Design the lower part of a robot vacuum's removable water tank; a flat top is joined to it at z 76 and takes about 10 ml of the room. It must hold at least 0.4 litre and show the water level. Millimetres: x left, y back, z up from the floor, origin under the body's centre.

The bay is bounded by a 149.3 radius about the centre, y 47.2 in front and x 59.4 at left. The dust bin stands in it, x −62 to 54 and back to y 97.5, with hinge lugs to y 102.5 near the top. Its guides rise from the bay's floor to z 44 and reach x −63.9 and y 102.5. A screw tube, 10.4 across, rises at (−66, 135). Four ribs carry the tank at z 18.

The outlet valve snaps in from below at (30, 124). It needs a round 8.0 bore, 3 mm long, with a smooth wall for its O-ring and a flat upper edge for its fingers.

The owner lifts it out full, about 4.5 N of water, and may set it on a table. 100,000 are needed yearly.

The bin takes the middle of the bay, so the water goes into an L beside and behind it. I mould it in clear ABS, which shows the level and welds to a top of the same material.

The walls are 1.5 mm and lean 0.6 degrees inward toward the floor. That releases the part from the mould and also guides the tank into its bay. The outline keeps 0.8 mm from the bay's edge and stands 5.5 mm behind the bin, clear of its hinge lugs. A shallow hollow in the curved wall passes the screw tube.

The mean inside area is about 82 cm² and the depth 56.5 mm, which gives 0.46 litre, or about 0.45 under the top.

A round boss, 11 mm across, thickens the floor to 3 mm at the valve and gives the bore its length. A lead-in chamfer below saves the O-ring from being cut. Corners in plan have 3 mm radii, and the floor's inside edge is rounded, so it rinses clean.

CAD program (build123d, mm):

```python
"""Water tank."""

from functools import cache
from math import radians, tan
from build123d import *

THIN = 1.5
DRAFT = 0.6
COVE = 0.75
SUB = Mode.SUBTRACT
BODY_R = 160.0
CASE_SCREWS = [(46, -134), (-46, -134), (121, -77), (-121, -77), (141.5, 14), (-141.5, 14), (-88, -21)]
CASE_SCREWS += [(66, 135), (-66, 135)]  # the last one's tube rises in the tank's bay
TUBE_D = 10.4
BIN = (-62.0, 54.0, 48.0, 97.5)
BIN_TOP = 76.0
TANK_R = 148.5
TANK_GAP = (2.2, 5.5)
TANK_Z = 18.0
BAY_X = 59.4
VALVE_AT = (30.0, 124.0)


def corners(face):
    """The vertices at which an outline turns sharply."""
    found = []
    for v in face.vertices():
        ways = [e.tangent_at(t) for e in face.edges() for t in (0, 1) if (e.position_at(t) - Vector(v)).length < 1e-4]
        if abs(ways[0].dot(ways[1])) < 0.9995:
            found.append(v)
    return found


def pad(outline, z0, z1, draft=DRAFT):
    """The outline, at its size at z0, extruded to z1; it narrows on the way by the draft."""
    face = outline.faces()[0]
    solid = Solid.extrude(face.moved(Pos(0, 0, z0)), (0, 0, z1 - z0))
    if not draft:
        return solid
    sides = [f for f in solid.faces() if abs(f.normal_at().Z) < 0.5]
    return solid.draft(sides, Plane((0, 0, z0), z_dir=(0, 0, 1 if z1 > z0 else -1)), draft)


def peg(at, z0, z1, d, draft=DRAFT):
    """A round of diameter d at z0, which narrows toward z1 by the draft."""
    plane, h = Plane((*at, z0), x_dir=(1, 0, 0), z_dir=(0, 0, 1 if z1 > z0 else -1)), abs(z1 - z0)
    return Solid.make_cone(d / 2, d / 2 - h * tan(radians(draft)), h, plane) if draft else Solid.make_cylinder(d / 2, h, plane)


def rod(at, z0, z1, d):
    return peg(at, z0, z1, d, 0)


def spun(profile, at=(0, 0), angle=360):
    """A profile of (radius, z) revolved about the upright through at."""
    face = Face(Wire.make_polygon([(r, 0, z) for r, z in profile]))
    return Solid.revolve(face, angle, Axis.Z).moved(Pos(*at))


def bore(at, z0, z1, d, lead=0.3, draft=0.0):
    """A hole from z0 to z1, with a lead-in chamfer at z0."""
    way = 1 if z1 > z0 else -1
    return spun([(0, z0), (d / 2 + lead, z0), (d / 2, z0 + way * lead), (d / 2 - abs(z1 - z0) * tan(radians(draft)), z1), (0, z1)], at)


def rounded(solid, end, r=COVE):
    """This solid, with the edges of its lowest (0) or highest (-1) face rounded."""
    return solid.solid().fillet(r, solid.faces().sort_by(Axis.Z)[end].edges())


def tank_outline(grow=0.0):
    """The tank lies to the right of the bin and behind it."""
    with BuildSketch() as sketch:
        Circle(TANK_R + grow)
        x, y, end = BIN[0] - TANK_GAP[0] + grow, BIN[3] + TANK_GAP[1] - grow, BAY_X - 0.8 + grow
        Polygon((-BODY_R, BIN[2] - grow), (-BODY_R, BODY_R), (end, BODY_R), (end, y), (x, y), (x, BIN[2] - grow), align=None, mode=Mode.INTERSECT)
        with Locations(CASE_SCREWS[-1]):
            Circle(TUBE_D / 2 + 1.3 - grow, mode=SUB)
        fillet(corners(sketch.face()), 3)
    return sketch.sketch


VALVE_D = 8.0


@cache
def make_water_tank():
    with BuildPart() as tank:
        add(pad(tank_outline(), BIN_TOP, TANK_Z))
        add(rounded(pad(tank_outline(-THIN), BIN_TOP, TANK_Z + THIN), 0), mode=SUB)
        add(rod(VALVE_AT, TANK_Z, TANK_Z + 3, VALVE_D + 3))
        add(bore(VALVE_AT, TANK_Z, TANK_Z + 3, VALVE_D), mode=SUB)
    return tank.part


result = make_water_tank()
```
